In a pedal robot's gearbox this gear takes up to 35 Nm from a clutch shaft and drives a 43-tooth wheel of module 1.25 and 20°, whose axis is 67.5 mm away. Measured from the outer face of its front bearing, it runs in two 20 × 32 × 7 mm bearings at 0 to 7 and 18 to 25 mm, meshes from 8 to 16, and carries an encoder ring of 46 mm bore from 16 to 22. The 12 mm shaft enters from the rear with a 4 mm key and must slide 1.5 mm either way; a 6 mm pin at 29 mm radius has to stand 4 mm out of the gear's front face, into a track that limits the swing. The pair must always be meshed at the same angle; 60 sets a year, greased.

The centre distance fixes the teeth: 2 × 67.5 / 1.25 − 43 = 65. At 35 Nm they carry 35 / 0.0406 = 860 N, and with a form factor of 0.43 the root sees 860 / (8 × 1.25 × 0.43) = 200 MPa. 42CrMo4 takes that, with the teeth induction-hardened against wear.

Gear and hub are one piece, turned and then hobbed. The hub is hollow: both bearings sit on ground 20 mm journals against 24 mm shoulders, and the shaft slides inside. The broached keyway is 4.04 mm wide, so the key can move. Its corners leave 1.9 mm of wall under the journals.

A boss 1.5 mm high centres the encoder ring. The stop pin is pressed into a hole right through the 8 mm disc. A drilled dot 6 mm inside the pitch circle, outside the ring, marks the meshing angle.

The part in CadQuery (millimetres):

```python
"""Gear. Its hollow hub carries both bearings and takes the central shaft. z = 0 is the hub's outer end."""

from math import acos, cos, degrees, pi, radians, sin, tan
import cadquery as cq

LEAD_IN = 0.5
BEARING_FIT = 0.01
KEY_W = 4
KEY_HUB = 1.8
SHAFT_END_D = 12
KEY_PLAY = 0.04
MODULE = 1.25
GEAR_TEETH = 65
BACKLASH = 0.1
SPLIT_Y = 14
GEAR_BEARING = (20, 32, 7)
BEARING_Y, TEETH_Y, TEETH_W = -4, 4, 8
TIMING_DOT, TIMING_IN = (2, 1), 6  # a dot inside each pitch circle: the gears are meshed dot to dot
STOP_PIN = (6, 12)
STOP_PIN_R = 29
WHEEL_BORE = 46


def polar(r, angle):
    return r * cos(radians(angle)), r * sin(radians(angle))


def gear_outline(teeth, z0):
    """Involute teeth of 20 degrees, the first one on +x."""
    pitch_r = MODULE * teeth / 2
    base_r, root_r, tip_r = pitch_r * cos(radians(20)), pitch_r - 1.25 * MODULE, pitch_r + MODULE
    involute = lambda r: tan(acos(base_r / r)) - acos(base_r / r)
    half = lambda r: degrees((pi * MODULE / 2 - BACKLASH) / (2 * pitch_r) + involute(pitch_r) - involute(r))
    outline = cq.Workplane("XY", origin=(0, 0, z0)).moveTo(*polar(root_r, -half(root_r)))
    for k in range(teeth):
        mid = 360 * k / teeth
        outline = (
            outline
            .threePointArc(polar(pitch_r, mid - half(pitch_r)), polar(tip_r, mid - half(tip_r)))
            .lineTo(*polar(tip_r, mid + half(tip_r)))
            .threePointArc(polar(pitch_r, mid + half(pitch_r)), polar(root_r, mid + half(root_r)))
        )
        if k < teeth - 1:
            outline = outline.lineTo(*polar(root_r, mid + 360 / teeth - half(root_r)))
    return outline.close()


GEAR_END_Y = SPLIT_Y + GEAR_BEARING[2]
SHOULDER_Y = BEARING_Y + GEAR_BEARING[2]

z = lambda y: y - BEARING_Y
journal, face0, face1 = GEAR_BEARING[0] + BEARING_FIT, z(TEETH_Y), z(TEETH_Y + TEETH_W)
journal_r, shoulder_r, wheel_r = journal / 2, 24 / 2, (WHEEL_BORE - 0.04) / 2
end, wheel_end, wheel_chamfer = z(GEAR_END_Y), face1 + 1.5, 0.3

hub = (
    cq.Workplane("XZ")
    .polyline([
        (0, 0),
        (journal_r - LEAD_IN, 0),
        (journal_r, LEAD_IN),
        (journal_r, z(SHOULDER_Y)),
        (shoulder_r, z(SHOULDER_Y)),
        (shoulder_r, face0),
        (wheel_r, face0),
        (wheel_r, wheel_end - wheel_chamfer),
        (wheel_r - wheel_chamfer, wheel_end),
        (shoulder_r, wheel_end),
        (shoulder_r, z(SPLIT_Y)),
        (journal_r, z(SPLIT_Y)),
        (journal_r, end - LEAD_IN),
        (journal_r - LEAD_IN, end),
        (0, end),
    ])
    .close()
    .revolve(360, (0, 0), (0, 1))
)

# A bore with a lead-in.
bore = cq.Workplane("XY").circle(SHAFT_END_D / 2).extrude(end)
part = (
    gear_outline(GEAR_TEETH, face0)
    .extrude(TEETH_W)
    .union(hub)
    .cut(bore)
    .faces(">Z")
    .edges(cq.selectors.RadiusNthSelector(0))
    .chamfer(LEAD_IN)
)

keyway = cq.Workplane("XY").box(SHAFT_END_D / 2 + KEY_HUB, KEY_W + KEY_PLAY, end, centered=(False, True, False))
pin_hole = (
    cq.Workplane("XY", origin=(-STOP_PIN_R, 0, face0))
    .circle(STOP_PIN[0] / 2)
    .extrude(TEETH_W)
)
timing_dot = (
    cq.Workplane("XY", origin=(MODULE * GEAR_TEETH / 2 - TIMING_IN, 0, face1))
    .circle(TIMING_DOT[0] / 2)
    .extrude(-TIMING_DOT[1])
)

result = part.cut(keyway).cut(pin_hole).cut(timing_dot)
```
